- Seals the place where a motor's power cable enters the frame, and keeps the cores off the metal edge.
- Datum: the frame's flat top, midway between the outlet cover's screws; x toward the cable.
- Frame: a slot 13.4 x 8 mm, long way across, centred at x = 0.3, through a wall 3.8 mm thick at the slot's middle and 4.3 mm at its ends. Four 1.8 mm cores pass down it.
- Outlet cover: 18.1 x 27.2 mm, screws 10.5 mm either side. Round stops of 4.4 mm hold it 1 mm off the frame.
- The cable, 6.2 mm, leaves along x with its centre 5.5 mm up, through an arched notch of 3.95 mm radius in the cover's front wall, x = 8.5 to 10.5.
- A separate clamp, crimped on the cable, takes any pull. It lies against the seal's back end at x = 6.5, and its ears, 11.5 mm wide, pass the pull to the cover's front wall through the seal.
- IP55, near 100 °C.
- One a motor: 12,000 a year.

Water can enter under the cover and along the cable. One L-shaped moulding in NBR closes both, with no joint between two seals.

The flat part is 1.3 mm thick and is squeezed to 1 mm by the cover's stops. It is cut away round them.

The bush has a 5.9 mm hole, 0.3 mm under the cable, and a 1.15 mm wall. At 4.1 mm radius it is 0.15 mm larger than the notch, so closing the cover presses it onto the cable. Ears make it 9.8 mm wide behind the cover's front wall, and it can't be drawn out through the notch. A pull on the cable squeezes these ears between the clamp and the wall, which are 2 mm apart, so a hard pull can shift the cable by part of that.

Below, a collar with a 1 mm wall lines the frame's slot to a depth of 3.7 mm, so the cores touch rubber and not a milled edge. It ends 0.1 mm short of the wall's inner edge at the slot's middle and 0.6 mm short at its ends, but there it still holds the cores about 0.9 mm off the metal. The opening left is 11.4 x 6 mm. NBR is near its limit for long service at 100 °C.

CAD program (FreeCAD, mm):

```python
"""Power seal. Its collar lines the frame's slot, and keeps the cores off the metal."""

import math
import FreeCAD as App
import Part
from FreeCAD import Vector

SQUARE = 100
LEAD_SLOT, LEAD_SLOT_Z, LEAD_LINING = (13.4, 8), -68.2, (1, 3.7)  # lined by the seal: wall and depth
DRAFT = 1
POWER_COVER = dict(
    at=(-68.5, 0, SQUARE), outline=[(-7.6, 10), (-4.3, 13.6), (3, 13.6), (10.5, 9.5)],
    screw=10.5, cable=6.2, cable_high=5.5,
    room=[(-5.7, 5.3), (4, 5.3), (4, 6.1), (8.5, 6.1)])
COVER_STOP_D = 4.4
SEAL_T = 1.3
BUSH_WALL = 1
BUSH_LONG = 4
BUSH_PROUD = 0.4
BUSH_EAR = 0.8
BUSH_GRIP = 0.3  # the bush's hole is this much under the cable


def both_sides(half):
    """An outline that is symmetric about x, counterclockwise, from its upper half listed along +x."""
    return [(x, -y) for x, y in half if y] + half[::-1]


def cover_screws(cover):
    return [(0, side * cover["screw"]) for side in (-1, 1)]


def cover_front(cover):
    return cover["outline"][-1][0]


def arch(cover, radius, x):
    """The section of a cable bush, in the plane across the cable."""
    foot, high = radius + 0.1, cover["cable_high"]
    right, left = Vector(x, radius, high), Vector(x, -radius, high)
    top = Part.Arc(right, Vector(x, 0, high + radius), left).toShape()
    sides = Part.makePolygon([left, Vector(x, -foot, 0), Vector(x, foot, 0), right])
    return Part.Face(Part.Wire([top] + sides.Edges))


def stop_notch(x, y):
    """The room for a cover stop: a round hole that is open to the seal's edge."""
    side = math.copysign(1, y)
    radius, half = COVER_STOP_D / 2 + 0.1, (COVER_STOP_D - 0.4) / 2
    neck = y + side * math.sqrt(radius**2 - half**2)
    end = y + side * COVER_STOP_D
    left, right = Vector(x - half, neck, 0), Vector(x + half, neck, 0)
    bottom = Part.Arc(left, Vector(x, y - side * radius, 0), right).toShape()
    sides = Part.makePolygon([right, Vector(x + half, end, 0), Vector(x - half, end, 0), left])
    return Part.Face(Part.Wire([bottom] + sides.Edges))


def outlet_seal(cover, window):
    """L-shaped: a flat gasket, and a bush round the cable whose ears lie behind the cover's front wall."""
    front, radius = cover_front(cover), cover["cable"] / 2 + BUSH_WALL
    back, wall = front - BUSH_LONG, cover["room"][-1][0]
    up, along = Vector(0, 0, SEAL_T), Vector(BUSH_LONG + BUSH_PROUD, 0, 0)

    points = [Vector(x, y, 0) for x, y in both_sides(cover["outline"])]
    gasket = Part.Face(Part.makePolygon(points + points[:1])).extrude(up)
    corners = [e for e in gasket.Edges if e.BoundBox.ZLength > SEAL_T / 2]
    gasket = gasket.makeFillet(1, corners)
    gasket = gasket.cut(window.extrude(up))
    for x, y in cover_screws(cover):
        gasket = gasket.cut(stop_notch(x, y).extrude(up))

    bush = arch(cover, radius, back).extrude(along)
    width = 2 * (radius + BUSH_EAR)
    ears = Part.makeBox(wall - back - 0.1, width, cover["cable_high"] + 1, Vector(back, -width / 2, 0))
    hole = Part.makeCylinder(
        (cover["cable"] - BUSH_GRIP) / 2, along.Length, Vector(back, 0, cover["cable_high"]), Vector(1, 0, 0))
    return gasket.fuse(bush).fuse(ears).removeSplitter().cut(hole)


def slot(inset, z=0):
    """The outline of the frame's slot, moved inwards by inset."""
    x = LEAD_SLOT_Z - POWER_COVER["at"][0]
    y, radius = (LEAD_SLOT[0] - LEAD_SLOT[1]) / 2, LEAD_SLOT[1] / 2 - inset
    a, b = Vector(x + radius, -y, z), Vector(x + radius, y, z)
    c, d = Vector(x - radius, y, z), Vector(x - radius, -y, z)
    return Part.Wire([
        Part.LineSegment(a, b).toShape(),
        Part.Arc(b, Vector(x, y + radius, z), c).toShape(),
        Part.LineSegment(c, d).toShape(),
        Part.Arc(d, Vector(x, -y - radius, z), a).toShape(),
    ])


wall, deep = LEAD_LINING
slope = deep * math.tan(math.radians(DRAFT))
window = Part.Face(slot(wall))
collar = Part.makeLoft([slot(0), slot(slope, -deep)], True, True)
collar = collar.cut(Part.makeLoft([slot(wall), slot(wall - slope, -deep)], True, True))
seal = outlet_seal(POWER_COVER, window).fuse(collar).removeSplitter()

result = seal
Part.show(result)
```
